- This wheel sits near the outer end of a shaft in a toy robot arm and keeps a pinion from working off. In other builds from the same bricks it rolls.
- Datum: the wheel's middle plane.
- Shaft: cross axle, 5.9 mm over 2.2 mm ribs.
- Inboard: a large gear's hub face lies 6.6 mm away; the pinion on the same shaft is 22 mm across, its teeth 7.5 mm away. On this side the pinion is hollow, 14.5 mm across, and its sunk hub lies 10.3 mm away.
- Round it goes a soft tyre, 70 mm outside and 12 mm wide, which must not creep off sideways.
- Other bricks fasten to it by pegs: 7.6 mm mouths with 6.2 mm rings, on a 20 mm radius.
- A child pushes it on and pulls it off, with up to about 50 N.
- Turns at up to 25 degrees a second in the arm.
- 20,000 a year.

The hub is 12 mm long and ends 1.5 mm short of the pinion's teeth. At 10 mm across it passes into the pinion's hollow, so a pinion that works outward stops only on the wheel's ribs, after 3.7 mm. The large gear's teeth are bevelled on this side, so at the pitch line only about 1.8 mm of the 5.5 mm mesh is then left. It grips the axle by two small pads, 5.81 mm apart on a 5.9 mm axle, so a hand can push it on and it stays. Beyond the middle the bore widens slightly, which lets the core pins out.

The rim is 52 mm across and 11 mm wide. A ring 2 mm high and 2 mm wide runs round its middle and keys the tyre against creeping sideways. A 1.6 mm web joins hub and rim, stiffened by eight ribs on each side for the 50 N push. The web is closed out to the four peg holes on the 20 mm radius, so it covers the pinion's teeth from outside.

ABS is stiff and takes the peg fits. The faces of the peg holes lie 5.9 mm from the middle plane on each side. At the 4.9 mm of a common brick they would lie behind the rim, which stands out to 5.5 mm, and the hub and tyre, which reach 6 mm; a brick would stop up to 0.9 mm short and its pegs could not snap home. The mouths lie 1 mm further out with the faces, and the rings between them are 4 mm long. The split pegs on which bricks turn are made for 2 mm rings and catch 2 mm too early here, so bricks are fixed to the wheel, not hinged on it. The wheel is injection moulded, parted in its middle plane. Four pockets between the arms of the cross bore thin the hub, 5 mm deep from both ends. A solid hub 11.6 mm across would be about 3.5 mm thick between the arms, against walls of 1.6 mm, and would sink round the grip pads; pockets 3 mm deep in one end would leave 9 mm of it so. Even with deep pockets, 2.8 mm would stay behind the ends of the arms, where the pads sit. At 10 mm across about 2 mm is left there, as in the middle between the pockets.

CAD program (build123d, mm):

```python
"""Wheel."""

import math
from functools import cache
from build123d import *

PITCH = 10
THICK = 9.8
HALF, EDGE = THICK / 2, PITCH / 2  # from the middle of a cell to its face, and to where the next cell begins
DRAFT = 0.6
MOUTH, RING, RING_LENGTH, RING_WAIST = 7.6, 6.2, 2, 0.5  # a hole has two mouths and a narrow ring between them, drafted to its waist
SEAT = (PITCH - RING_LENGTH) / 2  # how far a peg enters a cell
LEAD_IN, LAND, FLARE = 0.3, 2.8, 0.05  # chamfer of a peg; the longest seat without draft; draft of a short bore, a side
MOUTH_LEAD, THROAT, RAMP, GROOVE = 2.2, 2.8, 0.3, 7.72  # behind its throat a mouth has a groove of 1.6%, from which the core pin strips
TUBE = 9.7  # outside of the wall round a hole
POCKET = 3
PRESS = 0.09
AXLE, AXLE_RIB, AXLE_ROOT = 5.9, 2.2, 1
HUB_PLAY, GRIP_WIDE, GRIP_LAND, GRIP_RAMP = 0.05, 1.5, 1, 0.6  # a cross hole slides on its axle and grips it by two pads, so that a hand pushes it on
WALL, RIB = 1.6, 1.2
BLEND = WALL / 2
WEB_TOP = 2.4
GEAR_RIBS = 8
HUB_RELIEF = 8
RELIEF_WALL = 0.9
RELIEF_DEEP = 5  # from each end of the hub, which leaves 2 mm in its middle
RELIEVED_HUB = 10  # leaves 2 mm behind the ends of the arms
GEAR_HOLES = 20
TYRE_WIDE = 12
RIM_D = 52
RIM_WIDE = 11
RIM_KEY = 2
HOLE_RISE = TYRE_WIDE / 2 - EDGE  # the peg holes open level with hub and tyre, so that a brick can seat


def spun(points, blends=()):
    """A solid of revolution about z, from its (radius, z) outline; the corners listed as blends are rounded."""
    with BuildPart() as solid:
        with BuildSketch(Plane.XZ) as section:
            Polygon(*points, align=None)
            for r, z in blends:
                fillet(section.vertices().sort_by_distance((r, z, 0))[0], BLEND)
        revolve(axis=Axis.Z)
    return solid.part


def both_sides(half):
    """Points of an outline above z = 0, followed by their mirror images."""
    return half + [(r, -z) for r, z in reversed(half)]


def throat(depth, lead=2 * LEAD_IN, flare=0.14):
    """Outline of a plain peg hole that opens toward +z on the face of a cell whose middle is the origin."""
    return [(0, EDGE), (MOUTH / 2 + flare, EDGE), (MOUTH / 2, EDGE - lead), (MOUTH / 2, EDGE - depth)]


def mouth(land=True):
    """The same with the groove into which the beads of a peg snap; without a land it is drafted right down to its throat."""
    entry = throat(THROAT, MOUTH_LEAD, FLARE) if land else throat(THROAT, THROAT, 2 * FLARE)[:-1]
    return entry + [(GROOVE / 2, EDGE - THROAT - RAMP), (MOUTH / 2, EDGE - THROAT - 2.5 * RAMP), (MOUTH / 2 - 0.01, EDGE - SEAT)]


@cache
def lattice_hole(grooved=True, rise=0):
    """A peg hole right through; its mouths lie further out by the rise, and its ring is longer by twice as much."""
    half = [(r, z + rise) for r, z in (mouth() if grooved else throat(SEAT, THROAT, FLARE)) + [(RING / 2 + 0.02, RING_LENGTH / 2)]]
    return spun(half + [(RING / 2, RING_WAIST)] + [(r, -z) for r, z in reversed(half)])


def cross(grow=0.0):
    """Section of a cross axle."""
    with BuildSketch() as section:
        Rectangle(PITCH, AXLE_RIB + grow)
        Rectangle(AXLE_RIB + grow, PITCH)
        fillet(section.vertices().sort_by_distance((0, 0, 0))[:4], AXLE_ROOT - grow / 2)
        Circle((AXLE + grow) / 2, mode=Mode.INTERSECT)
    return section.sketch


def grip_pads(low, high):
    """Two pads in the ends of opposite arms of a cross hole. They press on the axle from low to high, and have a ramp at each end."""
    crest, foot = (AXLE - PRESS) / 2, AXLE / 2 + HUB_PLAY
    with BuildPart() as pads:
        add(spun([(foot, low - GRIP_RAMP), (foot, high + GRIP_RAMP), (crest, high), (crest, low)]))
        with BuildSketch(Plane.XY.offset(low - GRIP_RAMP)):
            Rectangle(PITCH, GRIP_WIDE)
        extrude(amount=PITCH, mode=Mode.INTERSECT)
    return pads.part


@cache
def axle_hole(length):
    """A cross hole that grips an axle in its middle, about z = 0, with a lead-in at each end."""
    with BuildPart() as hole:
        extrude(cross(HUB_PLAY), amount=length / 2, both=True)
        add(grip_pads(-GRIP_LAND / 2, GRIP_LAND / 2), mode=Mode.SUBTRACT)
        for side in (-1, 1):
            add(spun([(0, side * length / 2), (AXLE / 2 + LEAD_IN, side * length / 2), (AXLE / 2 - 0.2, side * (length / 2 - 0.5)), (0, side * (length / 2 - 0.5))]))
    return hole.part


def tube_on_web(outside=TUBE, top=HALF, bottom=-HALF, web=WEB_TOP - WALL):
    """A hub or eye that tapers away from the web."""
    return spun([(0, bottom), (outside / 2 - 0.1, bottom), (outside / 2, web), (outside / 2 - 0.1, top), (0, top)])


def spokes(count, radius, z, height):
    """Drafted ribs from the hub to the rim, standing that high on the web at z."""
    with BuildPart() as ribs:
        with BuildSketch(Plane.YZ) as section:
            Polygon((-RIB / 2, z), (RIB / 2, z), (RIB / 2 - 0.1, z + height), (-RIB / 2 + 0.1, z + height), align=None)
        rib = extrude(section.sketch, amount=radius, dir=(1, 0, 0), mode=Mode.PRIVATE)
        with PolarLocations(0, count):
            add(rib)
    return ribs.part


def hub_reliefs(face):
    """Four pockets between the arms of a cross hole, down from that height."""
    with BuildPart() as reliefs:
        with BuildSketch(Plane.XY.offset(face)):
            Circle(HUB_RELIEF / 2)
            for turn in (0, 90):
                Rectangle(PITCH, AXLE_RIB + 2 * RELIEF_WALL, rotation=turn, mode=Mode.SUBTRACT)
        extrude(amount=-RELIEF_DEEP, taper=DRAFT)
    return reliefs.part


def round_about(radius, angles):
    return [(radius * math.cos(math.radians(a)), radius * math.sin(math.radians(a))) for a in angles]


KEY_ROOT = (RIM_D / 2, RIM_KEY / 2)


def rim_outline():
    """Half of the face between wheel and tyre, from the middle outward."""
    return [(RIM_D / 2 + RIM_KEY, 0), (RIM_D / 2 + RIM_KEY, RIM_KEY / 2), KEY_ROOT, (RIM_D / 2 - 0.1, RIM_WIDE / 2)]


half = rim_outline() + [(RIM_D / 2 - WALL + 0.1, RIM_WIDE / 2), (RIM_D / 2 - WALL, WALL / 2), (RELIEVED_HUB / 2, WALL / 2), (RELIEVED_HUB / 2 - 0.1, TYRE_WIDE / 2), (0, TYRE_WIDE / 2)]
holes = round_about(GEAR_HOLES, range(0, 360, 90))
with BuildPart() as wheel:
    add(spun(both_sides(half[1:]), both_sides([KEY_ROOT, (RIM_D / 2 - WALL, WALL / 2), (RELIEVED_HUB / 2, WALL / 2)])))
    for side in (-1, 1):
        add(spokes(GEAR_RIBS, RIM_D / 2 - 1, side * WALL / 2, side * POCKET))
    with Locations(*holes):
        add(tube_on_web(top=HALF + HOLE_RISE, bottom=-HALF - HOLE_RISE, web=0))
        add(lattice_hole(rise=HOLE_RISE), mode=Mode.SUBTRACT)
    for turn in (0, 180):
        add(hub_reliefs(TYRE_WIDE / 2), rotation=(turn, 0, 0), mode=Mode.SUBTRACT)
    add(axle_hole(TYRE_WIDE), mode=Mode.SUBTRACT)
    for side in (-1, 1):
        extrude(Pos(0, 0, side * LAND) * cross(HUB_PLAY), amount=side * TYRE_WIDE / 2, taper=-DRAFT, mode=Mode.SUBTRACT)

result = wheel.part
```
